A two-pole connector passes through an open notch in a housing wall, and this piece closes the gap round it to IP65; each drive has two, so 6,000 a year. Measured from the notch's open rim, the notch is 27.7 mm wide at the rim and 26 mm wide at 16.8 mm depth, then chamfers at 45° to a floor 18 mm deep. The connector's waist is 23 × 15 mm with 2 mm corners, centred 9 mm deep and at least 4 mm long between flanges of 31 × 18 mm, and a flat gasket presses across the rim.

The piece has to pass over a flange and then seal on every side, so it is compression-moulded silicone. Its opening matches the waist; going over the flange stretches it from 73 to 98 mm round, about 35 per cent, which silicone bears.

The outside follows the notch but is 0.3 mm larger on the flanks, chamfers and floor. Pushed in, the tapered flanks wedge it tight: the side walls, 2.2 mm thick at mid-height, are squeezed by about 14 per cent. The top edge ends level with the rim, so the gasket runs straight across. At 3.5 mm thick it fits the 4 mm waist with 0.5 to spare. The mould parts at one flat face, which keeps flash off the middle of the sealing edge.

The part in FreeCAD (millimetres):

```python
"""Connector collar. It is stretched into a connector's waist, and the notch wedges it tight. y runs from the notch's rim to its floor."""

import FreeCAD as App
import Part
from FreeCAD import Vector

CONNECTOR_HALF = 13
WAIST = (23, 15, 2)
NOTCH_DEPTH, NOTCH_FLARE, NOTCH_CHAMFER, COLLAR_THICK, COLLAR_SQUEEZE = 18, 0.05, 1.2, 3.5, 0.3


def upright_edges(shape):
    return [e for e in shape.Edges if e.BoundBox.ZLength > COLLAR_THICK / 2]


half, deep = CONNECTOR_HALF + COLLAR_SQUEEZE, NOTCH_DEPTH - NOTCH_CHAMFER
corners = [
    (half - NOTCH_CHAMFER - 0.2, NOTCH_DEPTH + COLLAR_SQUEEZE),
    (half, deep + 0.1),
    (half + NOTCH_FLARE * deep, 0),
]

width, height, radius = WAIST
waist = Part.makeBox(
    width,
    height,
    COLLAR_THICK,
    Vector(-width / 2, (NOTCH_DEPTH - height) / 2, -COLLAR_THICK / 2),
)
waist = waist.makeFillet(radius, upright_edges(waist))

outline = corners + [(-x, y) for x, y in reversed(corners)]
points = [Vector(x, y, -COLLAR_THICK / 2) for x, y in outline]
profile = Part.Face(Part.makePolygon(points + points[:1]))
collar = profile.extrude(Vector(0, 0, COLLAR_THICK))
collar = collar.makeFillet(0.5, [e for e in upright_edges(collar) if e.CenterOfMass.y > 0.1])
collar = collar.makeFillet(0.3, [e for e in upright_edges(collar) if e.CenterOfMass.y < 0.1])
collar = collar.cut(waist)

result = collar
Part.show(result)
```
